Two of these coils, brazed end to end, cool a centrifuge's stainless bowl from outside, one on the lower half of its wall and one turned over on the upper half. The bowl's wall is 1.21 mm thick with an outer radius of 226.21 mm, and the pair must cover it from 50 to 178 mm above the bowl's floor, stay within a radius of 235.7 mm where they wrap the bowl, and offer a free end at top and bottom, the upper one fitting a pipe of 8.1 mm bore and the lower one a 6.2 mm reducer. Together they take up about 740 W at a refrigerant pressure of up to 20 bar, sealed in foam for life, and we use 4,000 a year.

Stainless steel conducts heat poorly, so the turns must lie close together. Eight turns at a 16 mm pitch make 11.6 m of tube, which takes up 64 W per metre. Midway between turns the wall is then about 32 x 0.008 / (2 x 15 x 0.00121) = 7 °C warmer than at the tube. Four turns at twice the pitch would make that 28 °C.

Each piece has four of the turns and a straight tail of 40 mm, 5.83 m in all, so it comes from one 6 m length. Turned over, the same piece winds the same way, so one bending set-up makes both halves. If the halves only butted in the middle, though, their 0.8 mm walls would make no sound braze for a refrigerant joint that nobody can reach again. So the lower half, which the program draws, has 8 mm more tube at the end without a tail, swaged down to 6.2 mm; it still comes from one 6 m length. The upper half is the same without this spigot. The lower one is turned on the bowl until the spigot slips into the upper's 6.34 mm bore, with 0.07 mm all round for the braze. The spigot's own bore is only about 4.6 mm, but over so short a way that holds the refrigerant back less than another metre of tube would.

Copper conducts well, bends easily and can be soldered to the bowl and brazed to the pipes. The tube is 7.94 mm across with a 0.8 mm wall, where 20 bar gives 2 x 6.34 / 1.6 = 8 MPa. The coil's inside stands 0.05 mm off the bowl, a gap that solder fills. The straight tail runs off along the tangent and gives the pipe joint a straight seat.

The part in CadQuery (millimetres):

```python
"""Evaporator, placed as the lower half. The z axis is the bowl's, and z = 0 lies 100 mm below the bowl's floor."""

import cadquery as cq

BOWL_R = 225
BOWL_T = 1.21
TUBE_D, COIL_Z, COIL_PITCH, COIL_TURNS = 7.938, 150, 16, 4  # eight turns, brazed from two 6 m lengths
COIL_R = BOWL_R + BOWL_T + TUBE_D / 2 + 0.05
TAIL_L = 40
SPIGOT_D, SPIGOT_L = 6.2, 8  # swaged, on the lower half only; the upper half's plain end takes it


def tube(d, wall, path, start):
    """Sweeps a tube along a path that sets off from start in +x."""
    return (
        cq.Workplane("YZ", origin=start)
        .circle(d / 2)
        .circle(d / 2 - wall)
        .sweep(path, transition="transformed")
    )


def coil(r, pitch, turns, z):
    """Clockwise half turns that start and end on the +y side."""
    return [
        cq.Wire.makeHelix(pitch, pitch / 2, r, center=cq.Vector(0, 0, z + pitch * i / 2), lefthand=True)
        .rotate(cq.Vector(0, 0, 0), cq.Vector(0, 0, 1), 90 + 180 * i)
        .Edges()[0]
        for i in range(2 * turns)
    ]


def spigot(d, wall, length, start):
    """A swaged end, rooted in the tube's wall. It leans 1 degree from +x, to lie midway in the curved bore that takes it."""
    r, root = d / 2, (TUBE_D - wall) / 2
    return (
        cq.Workplane("XY")
        .polyline([(-3, root), (-0.1, root), (-0.1, r), (length, r), (length, r - wall), (0, r - wall)])
        .close()
        .revolve(360, (0, 0, 0), (1, 0, 0))
        .rotate((0, 0, 0), (0, 0, 1), -1)
        .translate(start)
    )


COIL_TAIL = [(-TAIL_L, COIL_R, COIL_Z), (0, COIL_R, COIL_Z)]

path = cq.Wire.assembleEdges(
    [cq.Edge.makeLine(*[cq.Vector(*p) for p in COIL_TAIL])]
    + coil(COIL_R, COIL_PITCH, COIL_TURNS, COIL_Z)
)

middle = (0, COIL_R, COIL_Z + COIL_PITCH * COIL_TURNS + 0.04)  # raised by half the coil's climb along the spigot

result = tube(TUBE_D, 0.8, path, COIL_TAIL[0]).union(spigot(SPIGOT_D, 0.8, SPIGOT_L, middle))
```
